In a dividing head's iron body, this piece carries the 62 mm cup of a 32007 tapered roller bearing, which has to go in together with the spindle because a 53 mm wheel behind it can't pass through the cup. Measured from the body's front face, the body has a 67 mm bore 17 mm deep and three M4 holes on a 74 mm circle; the cup's back lies 12 mm inside, and the bearing's front 6 mm outside. A 62.4 mm spindle collar turns just in front of the bearing, with a 114 mm plate 11 mm out from the face; coolant splashes here, the radial load is about 1.5 kN, and 1,200 are needed a year.

I turn this from grey iron bar, with the cup's seat and the outside cut in one chucking so that they run true to each other. The outside is 66.98 mm for the body's bore, and the cup's seat is 61.97 mm for a press fit. That leaves a 2.5 mm wall, which the body backs up. Behind the cup a 3 mm lip with a 55 mm bore takes the thrust.

An 84 mm flange, 6 mm thick, seats on the body's face. The sleeve stops 2 mm short of the bore's floor, so the flange alone sets the depth. Counterbores 4.2 mm deep sink the M4 cap heads.

A rubbing seal would drag on a hand-turned spindle. Instead a thin ring stands forward round the collar, 0.3 mm clear of it and 0.5 mm short of the plate, to keep splashes off the rollers.

The part in FreeCAD (millimetres):

```python
"""Bearing seat. The body's front face lies at z = FRONT, and z points out of the body."""

import math

import FreeCAD as App
import Part
from FreeCAD import Vector

EDGE = 0.5
FRONT = 29
SEAT_D = 67
FLANGE_D, FLANGE_T, SEAT_END, SEAT_LIP, SEAT_PCD, SEAT_SINK, SEAT_SCREWS_AT = 84, 6, 14, 55, 74, 4.2, 60
BEARING_OUT = 62
BEARING_W = 18
BEARING_AT = FRONT + FLANGE_T - BEARING_W
CUP_SEAT = BEARING_OUT - 0.03
DIRECT_AT = 40
DAM_D, DAM_BORE, DAM_TOP = 66, 63, DIRECT_AT - 0.5  # a thin ring in front stands round the spindle's collar and keeps coolant off the bearing

top = FRONT + FLANGE_T
seat_r = (SEAT_D - 0.02) / 2

profile = [
    (SEAT_LIP / 2, SEAT_END),
    (seat_r - EDGE, SEAT_END),
    (seat_r, SEAT_END + EDGE),
    (seat_r, FRONT),
    (FLANGE_D / 2, FRONT),
    (FLANGE_D / 2, top - 0.8),
    (FLANGE_D / 2 - 0.8, top),
    (DAM_D / 2, top),
    (DAM_D / 2, DAM_TOP),
    (DAM_BORE / 2, DAM_TOP),
    (DAM_BORE / 2, top),
    (CUP_SEAT / 2, top - 1),
    (CUP_SEAT / 2, BEARING_AT),
    (SEAT_LIP / 2, BEARING_AT),
]
wire = Part.makePolygon([Vector(r, 0, z) for r, z in profile + profile[:1]])
seat = Part.Face(wire).revolve(Vector(0, 0, 0), Vector(0, 0, 1), 360)

for i in range(3):
    angle = math.radians(SEAT_SCREWS_AT + i * 120)
    x = SEAT_PCD / 2 * math.cos(angle)
    y = SEAT_PCD / 2 * math.sin(angle)
    seat = seat.cut(Part.makeCylinder(4.5 / 2, FLANGE_T, Vector(x, y, FRONT)))
    seat = seat.cut(Part.makeCylinder(7.5 / 2, SEAT_SINK, Vector(x, y, top - SEAT_SINK)))

result = seat
Part.show(result)
```
